A steered drive unit hangs from a slewing ring, and a plate must join the two. It also has to stop the steering mechanically and show its home position. 300 a year.

Datum: the steering axis, at the top of the drive unit's gearbox.

- Gearbox below: six M8 threads, evenly spaced on a 78 mm radius, with home midway between two of them.
- Motor: rises through the middle, with a 129.8 mm collar.
- Slewing ring above: seat at z = 12, with eight M8 screws from above on a 106 mm radius. A fixed race overhangs radii of 68 to 93 mm from z = 16.
- Fixed stop pins: 18 mm across, on a 139 mm radius, 108° each side of home, reaching down to z = 1. Steering works to ±95° and must stop by ±102°.
- Home switch: 12 mm face at z = 14, on a 139 mm radius, sensing steel.
- Load: 3.9 kN upward thrust; steering torque up to 400 N m.
- Elsewhere, stay within a 120 mm radius.

The gap between gearbox and ring is 12 mm, so a flat 12 mm S355 plate fills it, laser cut and drilled. It also has room for up to 12 mm of thread for the ring's M8 screws. The 130.2 mm bore centres the plate on the motor's collar.

The race passes 4 mm above the plate, right over the gearbox screws. Those six holes are therefore countersunk, and the heads lie flush.

One lug serves both as stop and as switch target. It is 22 mm wide and reaches a radius of 146 mm, so it covers the whole 12 mm face of the switch. Against an 18 mm pin it stops at 108° − asin(20 / 139) = 99.7°, almost 5° beyond the working range.

If the servo drives into a pin at its peak, the lug takes 400 / 0.139 = 2.9 kN at 22 mm from its root. That is 63 N m on a modulus of 968 mm³, or 65 MPa.

CAD program (CadQuery, mm):

```python
"""Turntable."""

import math
import cadquery as cq

MOTOR_D = 128
TURNTABLE_T = 12
TURNTABLE_R = 117
TURNTABLE_BOLT_R = 78
RING_BOLT_R = 106
STOP_R = 139
CLEAR = {3: 3.4, 4: 4.5, 5: 5.5, 6: 6.6, 8: 9, 10: 11, 12: 13.5, 20: 21}


def polar(radius, angle):
    return radius * math.cos(math.radians(angle)), radius * math.sin(math.radians(angle))


def bolt_circle(radius, count, start=0):
    return [polar(radius, start + 360 * k / count) for k in range(count)]


TURNTABLE_HOLES = bolt_circle(TURNTABLE_BOLT_R, 6)
RING_HOLES = bolt_circle(RING_BOLT_R, 8, 22.5)


def make_turntable():
    # stop lug, and target of the home switch
    lug = cq.Workplane("XY").box(22, STOP_R + 7, TURNTABLE_T, centered=(True, False, False))
    return (
        cq.Workplane("XY")
        .circle(TURNTABLE_R)
        .extrude(TURNTABLE_T)
        .union(lug)
        .edges("|Z")
        .edges(cq.selectors.BoxSelector((-20, TURNTABLE_R - 5, -1), (20, STOP_R + 10, TURNTABLE_T + 1)))
        .fillet(3)
        .faces(">Z")
        .workplane(origin=(0, 0, 0))
        .hole(MOTOR_D + 2.2)
        .pushPoints(RING_HOLES)
        .hole(8)
        .pushPoints(TURNTABLE_HOLES)
        .cskHole(CLEAR[8], 18, 90)
    )


result = make_turntable()
```
